A cradle lifts full crates of 50 kg, and this is its cross member. Distances are from the machine's middle, to each side.

- Two carrying arms, 10 mm thick, have their inner faces at 58 mm. Two suspension plates, 8 mm thick, have theirs at 120 mm. All four are cut to suit the section chosen.
- The suspension plates hang on pivots 164 mm from this member's axis, measured level, and 29 mm above it. With the crate up, the pivots pull with 1,020 N in all, at worst all on one side.
- Fixed guide rails pass over it between arms and plates.
- Moving side plates run at 144 mm.
- A cable clip sits 80 mm left of the middle, on the side toward the crate, with a 4.8 mm tapping screw.
- Soil, juice and knocks. 20 a year.

Twist governs here. One pivot pulling with 1,020 N at 164 mm puts 167 Nm into the piece between plate and arm. A closed section takes that easily; an open channel of the same size and wall would reach well over 1,000 MPa.

I use square tube in S355, 30 × 30 × 2 mm. The shear is 167,000 / (2 × 28² × 2) = 53 MPa. Bending over the 61 mm between the plates' middles adds 32 MPa, so the combined stress is just under 100 MPa. The square shape also keys into square openings, which hold arms and plates in line while they are welded.

At 264 mm long it stands 4 mm out of each suspension plate, room for a weld all round, and stays 12 mm clear of the moving side plates. A single 3.8 mm pilot hole takes the clip's screw. It is sawn, drilled, and coated with the cradle.

CAD program (build123d, mm):

```python
"""Cradle tube."""

from functools import cache
from build123d import *

CLAMP_PILOT = 3.8
CRADLE_X = 58
CRADLE_T = 10
CRADLE_TUBE = (30, 30, 2)
CRADLE_LINK_X = 120
CRADLE_LINK_T = 8


def drill(d, depth, *places):
    """Holes down the z of each place."""
    with Locations(*places):
        Cylinder(d / 2, depth, align=(Align.CENTER, Align.CENTER, Align.MAX), mode=Mode.SUBTRACT)


def tube(plane, size, start, end):
    """Rectangular hollow section (w, h, wall), along the plane's normal."""
    w, h, wall = size
    with BuildSketch(plane.offset(start), mode=Mode.PRIVATE) as section:
        RectangleRounded(w, h, 1.5 * wall)
        RectangleRounded(w - 2 * wall, h - 2 * wall, 0.5 * wall, mode=Mode.SUBTRACT)
    extrude(section.sketch, end - start, dir=plane.z_dir)


AFT = (0, 1, 0)
RIGHT = (1, 0, 0)
CRADLE_TUBE_L = 2 * (CRADLE_LINK_X + CRADLE_LINK_T + 4)
CRADLE_CLIP = Location(Plane((-CRADLE_X - CRADLE_T - 12, CRADLE_TUBE[0] / 2, 0), x_dir=RIGHT, z_dir=AFT))  # on the tube


@cache
def make_cradle_tube():
    """Passes under the guide rails."""
    with BuildPart() as cross:
        tube(Plane.YZ, CRADLE_TUBE, -CRADLE_TUBE_L / 2, CRADLE_TUBE_L / 2)
        drill(CLAMP_PILOT, CRADLE_TUBE[2], CRADLE_CLIP)
    return cross.part


result = make_cradle_tube()
```
